- Seals a sheet-metal connector box against the cast base of a grinding robot, to IP54.
- Heights are from the floor, widths from the middle of the box.
- Base side: a milled flat 184 mm wide, from 20 to 247 high, with an opening 150 wide from 40 to 200 high, corners of radius 12.
- Box side: a flat steel face at least as wide, from 22 to 245 high, with an opening 150 wide from 40 to 198 high.
- Screws at the sides of the box hold the faces about 4 mm apart; the welded box makes that gap vary. No screw passes through the joint.
- The box comes off for service with cables in place.
- Dust and spray, 0 to 45 °C. Yearly need: 300.

The gap varies with a welded box, and the side screws can't pull the joint tight. A thin hard gasket would leak at the wide places. Closed-cell nitrile foam (NBR/PVC) follows the gap, soaks up no coolant and withstands the oil in it, in which EPDM would swell.

I take it 6 mm thick. In a 4 mm gap it is squeezed by a third, which leaves travel both ways.

The outline is 184 × 223 mm and the opening 150 × 158, with corners of 12 mm. That gives a rim 17 mm wide at the sides, 18 at the bottom and 47 at the top, with no holes to leak. The foam is self-adhesive and stays on the box when it comes off. A steel-rule die cuts the whole shape in one stroke and costs little at this volume.

CAD program (CadQuery, mm):

```python
"""Box gasket."""

import cadquery as cq

NECK_W = 184
WINDOW_W = 150
WINDOW_Z = (40, 200)
BOX_Z = (7, 245)
BOX_FLOOR = 22
FOAM = 6


def box_frame_outline(half, low, high):
    return (
        cq.Sketch()
        .push([(0, (low + high) / 2)])
        .rect(2 * half, high - low)
        .reset()
        .vertices()
        .fillet(1)
        .reset()
        .push([(0, sum(WINDOW_Z) / 2 - 1)])
        .face(cq.Sketch().rect(WINDOW_W, WINDOW_Z[1] - WINDOW_Z[0] - 2).vertices().fillet(12), mode="s")
        .reset()
    )


def make_box_gasket():
    return cq.Workplane("XY").placeSketch(box_frame_outline(NECK_W / 2, BOX_FLOOR, BOX_Z[1])).extrude(FOAM)


result = make_box_gasket()
```
